In a robot's wrist, the input shaft of the last reducer needs a bearing seat between its mitre gear and the reducer, which must also be centred on the wrist.

Let z = 0 be the joint face between wrist and reducer, positive into the reducer. The wrist has a 35 H7 seat down to z = −3, then a 23.5 mm bore. Three M2.5 threads on a 28 mm circle are in the seat's floor. The reducer has a 35 mm recess to z = 3.5; the rim of its output turns from z = 3.8, and its wave generator from z = 4.

The bearing, 19 outside and 6 wide, lies from z = −9.5 to −3.5 and slides in from the reducer's side. A wave spring, 18.8 outside and 1 mm high when pressed, pushes it toward the reducer with 40 N. The gear's 16 mm hub ends at −12.5, with an 11.4 mm boss beyond it. Speed is 5,000 rpm, tooth load about 30 N. We make 300 wrists a year.

One collar can do both centring jobs. It is 34.98 mm across and 6.5 long: 3 mm sit in the wrist's seat, and 3.5 stand out into the reducer's recess. The bearing's bore is turned concentric with it, so shaft, reducer and wrist share one axis. The front ends 0.3 mm short of the output's rim and 0.5 mm short of the wave generator.

Behind the collar, a 23 mm stem reaches into the wrist. Its 19 mm bore takes the bearing and ends at a lip 1.5 mm thick, on which the spring lies. The lip's 16.5 mm hole lets the gear's boss through, and the lip stops 0.5 mm before the gear's hub.

Three M2.5 heads are sunk 3 mm into the front, below the surface. The loads are small, so 6061-T6 is enough, turned from bar; a mill cuts the screw seats.

CAD program (FreeCAD, mm):

```python
"""J6 holder."""

import math
import FreeCAD as App
import Part
from FreeCAD import Vector


def polar(r, angle, about=(0, 0)):
    return about[0] + r * math.cos(math.radians(angle)), about[1] + r * math.sin(math.radians(angle))


def ring(pcd, count, about=(0, 0), first=None):
    """A bolt circle; it starts half a step from the u axis unless its first angle is given."""
    return [polar(pcd / 2, (180 / count if first is None else first) + 360 * k / count, about) for k in range(count)]


LEAD_IN = 0.5
CLOSE_PLAY = 0.02
CLEAR = {2.5: 2.9, 3: 3.4, 4: 4.5, 5: 5.5, 6: 6.6, 8: 9.0}
SINK = {2.5: 5.0, 3: 6.5, 4: 8.0, 5: 10.0, 6: 12.0, 8: 19.0}
CUP_RECESS = 35
CUP_RECESS_DEEP = 3.5
SHAFT_BEARING_D = 19
MITRE_BACK = 25
SHIM = 0.5
SPRING_GAP = 1
J6_FACE = 35
HOLDER_D = 23
HOLDER_PCD = 28
HOLDER_COLLAR = 3
LIP = 1.5
LIP_D = 16.5


def spun(profile):
    """A profile of (radius, z) revolved about z."""
    points = [Vector(r, 0, z) for r, z in profile]
    face = Part.Face(Part.makePolygon(points + points[:1]))
    return face.revolve(Vector(0, 0, 0), Vector(0, 0, 1), 360)


def chamfered(profile):
    out = []
    for before, (r, z, *size), after in zip(profile[-1:] + profile, profile, profile[1:] + profile[:1]):
        for other in (before, after) if size else ():
            share = size[0] / math.dist((r, z), other[:2])
            out.append((r + (other[0] - r) * share, z + (other[1] - z) * share))
        out += [] if size else [(r, z)]
    return out


RACE = SHAFT_BEARING_D / 2
RACE_BACK = MITRE_BACK + SHIM - J6_FACE
HOLDER_LIP = RACE_BACK - SPRING_GAP
HOLDER_PILOT = (CUP_RECESS - CLOSE_PLAY) / 2

# Socket screws: their heads bear at SCREW_HEAD
SCREW_M = 2.5
SCREW_HEAD = CUP_RECESS_DEEP - 3


def make_j6_holder():
    body = spun(chamfered([
        (LIP_D / 2, HOLDER_LIP - LIP),
        (HOLDER_D / 2, HOLDER_LIP - LIP, LEAD_IN),
        (HOLDER_D / 2, -HOLDER_COLLAR),
        (HOLDER_PILOT, -HOLDER_COLLAR, 0.3),
        (HOLDER_PILOT, CUP_RECESS_DEEP, LEAD_IN),
        (RACE, CUP_RECESS_DEEP, LEAD_IN),
        (RACE, HOLDER_LIP),
        (LIP_D / 2, HOLDER_LIP),
    ]))
    cuts = []
    for x, y in ring(HOLDER_PCD, 3):
        cuts.append(Part.makeCylinder(SINK[SCREW_M] / 2, CUP_RECESS_DEEP - SCREW_HEAD + 1, Vector(x, y, SCREW_HEAD)))
        cuts.append(Part.makeCylinder(CLEAR[SCREW_M] / 2, SCREW_HEAD + HOLDER_COLLAR + 2, Vector(x, y, -HOLDER_COLLAR - 1)))
    return body.cut(cuts).removeSplitter()


result = make_j6_holder()
Part.show(result)
```
